- The axle on which both legs of a walking toy rock, 6.4° each way about once a second.
- Datum: the middle of the toy. All distances are to each side.
- Gearbox bosses: bores of 3.05 mm, from 17.8 to 22.3 mm.
- Leg hubs: plastic, bore 3.1 mm, from 22.5 to 33.5 mm.
- The legs must be kept on by an M3 washer (ISO 7089, 0.5 mm) and a circlip (DIN 471, 3 × 0.4) outside each hub.
- Body shell: notches take the rod's ends from 35.5 mm outward and are closed at 38.4 mm.
- Load: 16 N on one leg when the toy is set down hard.
- The rod is pushed in from one side by hand. Greased; damp hands and store rooms must not rust it.
- 100,000 a year.

The bores call for a plain 3 mm rod. Between boss and notch the span is 13.2 mm, so 16 N at its middle gives 16 × 13.2/4 = 53 N·mm, or 20 MPa. Strength is no issue; straightness, price and smoothness decide.

At this volume the rod is cut and headed from coiled wire, and the grooves are rolled. Turning would make swarf and take longer for the same shape. Cold-heading steel takes the forming without cracking, and zinc plating keeps rust away.

Each groove is 2.8 mm across and 0.5 mm wide and starts at 34.1 mm. That is the hub's end, 0.1 mm of play and the washer, so the leg is held but turns freely.

The length is 76.4 mm. Each end lies 2.7 mm deep in its notch, so the body shell supports the rod outside the legs, and 0.2 mm stays free at each end. Chamfers of 0.3 mm lead it through the plastic bores.

The model, in CadQuery:

```python
"""Hip rod."""

import cadquery as cq

LEG_X = 28
HIP_HUB = 5.5
ROD_D = 3
HIP_ROD = 76.4
WASHER_T = 0.5
WASHER_X = LEG_X + HIP_HUB + 0.1
CLIP_GROOVE = 2.8
CLIP_SLOT = 0.5
CLIP_X = WASHER_X + WASHER_T

wire = cq.Workplane("XY").cylinder(HIP_ROD, ROD_D / 2).faces("<Z or >Z").edges().chamfer(0.3)

groove = (
    cq.Workplane("XY")
    .workplane(offset=CLIP_X)
    .circle(ROD_D)
    .circle(CLIP_GROOVE / 2)
    .extrude(CLIP_SLOT)
)

result = wire.cut(groove).cut(groove.mirror("XY"))
```
